We need 20,000 covers a year for the air inlet end of a small mains-powered compressor, where a 90 mm fan turns at up to 1,750 rpm inside a barrel 100 mm in diameter. The cover seats on the barrel's flat end face and is held by four M3 screws on a 76 mm square, in ears that stand out from the barrel; the shaft's end lies 9 mm inside that face. It must keep fingers away from fan and shaft, let air in through at least 15 cm² of opening, and not feed a fire if the motor overheats.

Fingers and air pull against each other, so the opening is split into many narrow slots. Nine rows at 7 mm pitch, each with two slots 4 mm wide, give nearly 20 cm². A finger cannot enter 4 mm, and the bars between slots are 3 mm. A 3 mm rib down the middle halves the length of the bars.

The grille stands 7.5 mm proud on a shallow dome with a 5 mm edge radius, which stiffens it and leaves 14.5 mm between its inner face and the shaft's end. The flange follows the barrel and its four ears, with 3.4 mm holes for the screws.

PC-ABS in a V0 grade meets the fire demand and is tough enough for knocks. It is injection-moulded with an even 2 mm wall and parted under the flange. The slots run straight through in the direction of opening, so the mould needs no slides.

CAD program (FreeCAD, mm):

```python
"""Fan cover."""

import math

import FreeCAD as App
import Part
from FreeCAD import Vector

SIDES = (-1, 1)
BARREL_R = 50
EAR_SPAN = 76
EAR_R = 3.5
EAR_ANGLE = 18
EAR_HOLE = 3.4
GUARD_R = 49.5
GUARD_T = 2
GUARD_H = 7.5
GUARD_EDGE = 5
GRILLE_R, GRILLE_ROWS, GRILLE_PITCH, GRILLE_SLOT = 34, 9, 7, 4


def dome(radius, height, edge, angle=2):
    top = radius - height * math.tan(math.radians(angle))
    cone = Part.makeCone(radius, top, height)
    rim = max(cone.Edges, key=lambda e: e.CenterOfMass.z)
    return cone.makeFillet(edge, [rim])


def polar(radius, angle):
    return Vector(radius * math.cos(math.radians(angle)), radius * math.sin(math.radians(angle)), 0)


def ear():
    reach = EAR_SPAN / math.sqrt(2)
    root = polar(BARREL_R - 2, -EAR_ANGLE)
    outline = Part.makePolygon([root, Vector(reach + 1.3 * EAR_R, 0, 0), polar(BARREL_R - 2, EAR_ANGLE), root])
    body = Part.Face(outline).extrude(Vector(0, 0, GUARD_T))
    tip = max(body.Edges, key=lambda e: e.CenterOfMass.x)
    return body.makeFillet(EAR_R, [tip])


def is_ear_root(edge):
    center = edge.CenterOfMass
    upright = edge.BoundBox.ZLength > GUARD_T / 2
    return upright and abs(center.y) > 1 and math.hypot(center.x, center.y) < BARREL_R + 1


def end_plate():
    """The barrel's end with its four screw ears."""
    # turned so that the disc's seam lies inside an ear
    disc = Part.makeCylinder(BARREL_R, GUARD_T).rotated(Vector(0, 0, 0), Vector(0, 0, 1), 45)
    ears = [ear().rotated(Vector(0, 0, 0), Vector(0, 0, 1), angle) for angle in (45, 135, 225, 315)]
    plate = disc.multiFuse(ears).removeSplitter()
    return plate.makeFillet(4, [e for e in plate.Edges if is_ear_root(e)])


def guard_room():
    return dome(GUARD_R - GUARD_T, GUARD_H - GUARD_T, GUARD_EDGE - GUARD_T)


def slot(x, y, length, width):
    r = width / 2
    h = length / 2 - r
    z = GUARD_H - GUARD_T
    a, b = Vector(x - h, y - r, z), Vector(x + h, y - r, z)
    c, d = Vector(x + h, y + r, z), Vector(x - h, y + r, z)
    outline = Part.Wire([
        Part.LineSegment(a, b).toShape(),
        Part.Arc(b, Vector(x + h + r, y, z), c).toShape(),
        Part.LineSegment(c, d).toShape(),
        Part.Arc(d, Vector(x - h - r, y, z), a).toShape(),
    ])
    return Part.Face(outline).extrude(Vector(0, 0, GUARD_T))


screw_holes = [
    Part.makeCylinder(EAR_HOLE / 2, GUARD_T, Vector(i * EAR_SPAN / 2, j * EAR_SPAN / 2, 0))
    for i in SIDES
    for j in SIDES
]

part = end_plate().fuse(dome(GUARD_R, GUARD_H, GUARD_EDGE)).removeSplitter()
part = part.cut(guard_room())
part = part.cut(screw_holes)

slots = []
for row in range(GRILLE_ROWS):
    y = (row - (GRILLE_ROWS - 1) / 2) * GRILLE_PITCH
    reach = math.sqrt(GRILLE_R**2 - y**2)
    for i in SIDES:
        slots.append(slot(i * (reach + GRILLE_PITCH - GRILLE_SLOT) / 2, y, reach, GRILLE_SLOT))
part = part.cut(slots)

result = part
Part.show(result)
```
